- Presses the two ends of a toothed belt into a grooved clamp, so the belt can be closed to a loop on the bench before it is fitted.
- Datum: x along the belt from the clamp's middle, y outward from the pulleys' centre line, z = 0 on the carriage's underside, positive into the carriage.
- Clamp: face at y 9.17, with an M4 thread at x 0, z 0.5. It has an ear 14 mm wide up to z 6.
- Belt: back at y 10.35, from z −2.1 to −17.1.
- Press on the belt: 300 N.
- Room below the carriage: 37.9 mm along x between guide blocks, y up to 18, z down to −19.
- Room in the carriage: a window x ±9.5, y 1.8 to 18.4, 6.5 mm deep.
- 240 a year, on a moving carriage.

The only screw lies beside the belt, so the keeper works as a lever. A heel 1.18 mm high, as thick as the belt's back, rests on the clamp's ear at z 4 to 6. The screw at z 0.5 rocks the body about that heel onto the belt. For 300 N at the belt's middle the screw pulls 300 x 14.6 / 4.5 = 970 N, which M4 carries.

The body is 36 mm long and fits between the guide blocks with about 1 mm at each end. It is 18 mm high, enough to cover the belt's width, and 7.05 mm thick, which ends at y 17.4, inside the limit of 18.

The ear, 14 mm wide and 6 mm high, stands in the carriage's window. A counterbore 4.3 mm deep sinks the screw's head.

The shape is milled from 6061 plate, with 2.1 mm radii where the ear meets the body.

The model, in build123d:

```python
"""Belt keeper. Its screw rocks it about its heel onto the backs of the belt's ends (300 N), which closes the belt to a loop on the bench."""

import math
from build123d import *

X, Y, Z = Vector(1, 0, 0), Vector(0, 1, 0), Vector(0, 0, 1)
THREAD_PITCH = {2: 0.4, 3: 0.5, 4: 0.7, 5: 0.8, 6: 1.0, 8: 1.25}
TAP_DRILL = {2: 1.6, 3: 2.5, 4: 3.3, 5: 4.2, 6: 5.0, 8: 6.8}
CLEARANCE = {2: 2.4, 3: 3.4, 4: 4.5, 5: 5.5, 6: 6.6, 8: 9.0}
COUNTERBORE = {3: 6.5, 4: 8.2, 5: 10, 6: 11, 8: 14}
LEAD_IN = 0.4
BELT_LAND = 9.17
BELT_BACK = 10.35
JAW_L = 36
JAW_H = 18
JAW_EAR, KEEPER_SCREW_Z, KEEPER_HEEL = (14, 6), 0.5, 2  # the jaws' ears stand in a window of the carriage
BACK_JAW = (BELT_BACK, 17.4)
HEAD_SINK = 4.3
CUT = Mode.SUBTRACT
STANDING = (Align.CENTER, Align.CENTER, Align.MIN)


def span(size, middle=0):
    return middle - size / 2, middle + size / 2


def whole(half):
    """An outline from its half on the positive side of the first coordinate."""
    return half + [(-p[0], *p[1:]) for p in reversed(half)]


def outline(corners, *voids):
    """A sketch through corners (u, v) or (u, v, radius), less its voids."""
    with BuildSketch(mode=Mode.PRIVATE) as sketch:
        with BuildLine():
            Polyline(*[p[:2] for p in corners], close=True)
        make_face()
        for radius in sorted({p[2] for p in corners if len(p) > 2 and p[2]}):
            rounded = [p[:2] for p in corners if p[2:] == (radius,)]
            fillet([v for v in sketch.vertices() if any(math.dist((v.X, v.Y), p) < 1e-4 for p in rounded)], radius)
        for void in voids:
            add(outline(void), mode=CUT)
    return sketch.sketch


def prism(section, axis, limits, mode=Mode.ADD):
    """Extrudes a sketch or a list of corners along "x" (drawn in y, z), "y" (in x, z) or "z" (in x, y)."""
    plane, way = {"x": (Plane.YZ, X), "y": (Plane.XZ, Y), "z": (Plane.XY, Z)}[axis]
    sketch = outline(section) if isinstance(section, list) else section
    extrude(Pos(way * limits[0]) * (plane * sketch), amount=limits[1] - limits[0], dir=way, mode=mode)


def block(x, y, z, mode=Mode.ADD):
    with Locations((sum(x) / 2, sum(y) / 2, sum(z) / 2)):
        Box(abs(x[1] - x[0]), abs(y[1] - y[0]), abs(z[1] - z[0]), mode=mode)


def facing(spot, way, x=None):
    """The place at spot whose z points along way."""
    return Plane(origin=spot, x_dir=x, z_dir=way).location


def rod(d, spots, way, length, mode=Mode.ADD):
    with Locations(*[facing(p, way) for p in spots]):
        Cylinder(d / 2, length, align=STANDING, mode=mode)


def hole(kind, d, spots, way, depth):
    """Holes of one kind: drill, counterbore, thread, blind thread (its tap drill goes three pitches further) or seat."""
    rod(d, spots, way, depth, CUT)
    if kind == "blind thread":
        rod(TAP_DRILL[d], spots, way, depth + 3 * THREAD_PITCH[d], CUT)
    if kind == "seat":
        with Locations(*[facing(p, way) for p in spots]):
            Cone(d / 2 + LEAD_IN, d / 2, LEAD_IN, align=STANDING, mode=CUT)


def drilled(d, spots, way, depth):
    hole("drill", d, spots, way, depth)


def counterbored(d, spots, way, depth):
    hole("counterbore", d, spots, way, depth)


def cleared(m, spots, way, depth, sink=0):
    """Clearance holes for M screws, counterbored by sink."""
    drilled(CLEARANCE[m], spots, way, depth)
    if sink:
        counterbored(COUNTERBORE[m], spots, way, sink)


def jaw_blank(jaw):
    prism(whole([(JAW_L / 2, -JAW_H), (JAW_L / 2, 0), (JAW_EAR[0] / 2, 0, 2.1), (JAW_EAR[0] / 2, JAW_EAR[1])]), "y", jaw)


with BuildPart() as jaw:
    jaw_blank(BACK_JAW)
    block(span(JAW_EAR[0]), (BELT_LAND, BELT_BACK), (JAW_EAR[1] - KEEPER_HEEL, JAW_EAR[1]))
    cleared(4, [(0, BACK_JAW[1], KEEPER_SCREW_Z)], -Y, BACK_JAW[1] - BELT_BACK, HEAD_SINK)

result = jaw.part
```
